- Left sole of a two-legged robot that stands on one foot at a time and has no sideways ankle joint.
- Datum: the point directly below the middle of the ankle axis, on the top face.
- Ankle bracket: flat base, 36.8 mm across and 20 mm fore and aft. Two M2.5 screws, one 4.95 mm outward and 4.95 mm behind, the other 4.95 mm inward and 4.95 mm ahead. Nuts sit on the bracket.
- The right foot has the mirrored outline. The ankles come as close as 104 mm, measured sideways, while the feet pass, so stay within 52 mm inward.
- Whole robot, up to 1.2 kg, on this one piece; in a stumble all of it on the toe.
- Smooth indoor floors; nothing may stand out below the sole.
- 20 a year, without moulds.

With no sideways ankle joint, the sole itself keeps the robot upright, so it should be as broad as the other foot allows. I use a rounded triangle with bowed sides. It reaches 49.9 mm inward, inside the 52 mm limit, 66 mm outward, 73 mm ahead and 45 mm behind.

It is routed from ABS sheet, which needs no mould and weighs about 32 g. Thickness comes from stiffness. With 12 N on the toe, 63 mm ahead of the bracket, 3 mm sheet bends roughly 2 mm; 2 mm sheet would bend about 7 mm and tip the robot further.

The two screws enter from below in 90° countersinks, 5.7 mm across and 1.4 mm deep. Their heads lie flush with the sole and 1.6 mm of plastic remains above them. The corners have a 25 mm radius, and the upper edge is rounded by 1 mm.

The model, in CadQuery:

```python
"""Left foot. X runs inward and Y back; z = 0 is the underside, so the brief's datum lies at z = 3."""

import math
import cadquery as cq

HOLE_CIRCLE = 14
CLEAR_M25 = 2.9
BOLT_R = HOLE_CIRCLE / 2
GRID = BOLT_R * math.sqrt(0.5)
WEB_BOLTS = [(-GRID, GRID), (GRID, -GRID)]
FOOT_T, FOOT_SIDE, FOOT_SIDE_R, FOOT_CORNER_R, FOOT_EDGE_R = 3, 51, 125, 25, 1
FOOT_OUT, FOOT_AHEAD, FOOT_TURN = 1.5, 16, 6
SINK_D = 5.7  # ISO 10642 M2.5


def foot_outline(side):
    """About the ankle holder's middle, with sharp corners; side is -1 for the left foot and 1 for the right."""
    away = FOOT_SIDE_R - FOOT_SIDE
    corner = math.sqrt(FOOT_SIDE_R**2 - 0.75 * away**2) - away / 2

    def point(r, angle):
        turn = math.radians(angle - FOOT_TURN)
        return (side * (FOOT_OUT + r * math.cos(turn)), r * math.sin(turn) - FOOT_AHEAD)

    return (
        cq.Workplane("XY")
        .moveTo(*point(corner, 0))
        .threePointArc(point(FOOT_SIDE, 60), point(corner, 120))
        .threePointArc(point(FOOT_SIDE, 180), point(corner, 240))
        .threePointArc(point(FOOT_SIDE, 300), point(corner, 0))
        .close()
    )


side = -1

underside = cq.Workplane(cq.Plane(origin=(0, 0, 0), xDir=(1, 0, 0), normal=(0, 0, -1)))

plate = (
    foot_outline(side)
    .extrude(FOOT_T)
    .edges("|Z")
    .fillet(FOOT_CORNER_R)
    .faces(">Z")
    .edges()
    .fillet(FOOT_EDGE_R)
    .copyWorkplane(underside)
    .pushPoints([(x, -y) for x, y in WEB_BOLTS])  # y is flipped seen from below
    .cskHole(CLEAR_M25, SINK_D, 90)
)

result = plate
```
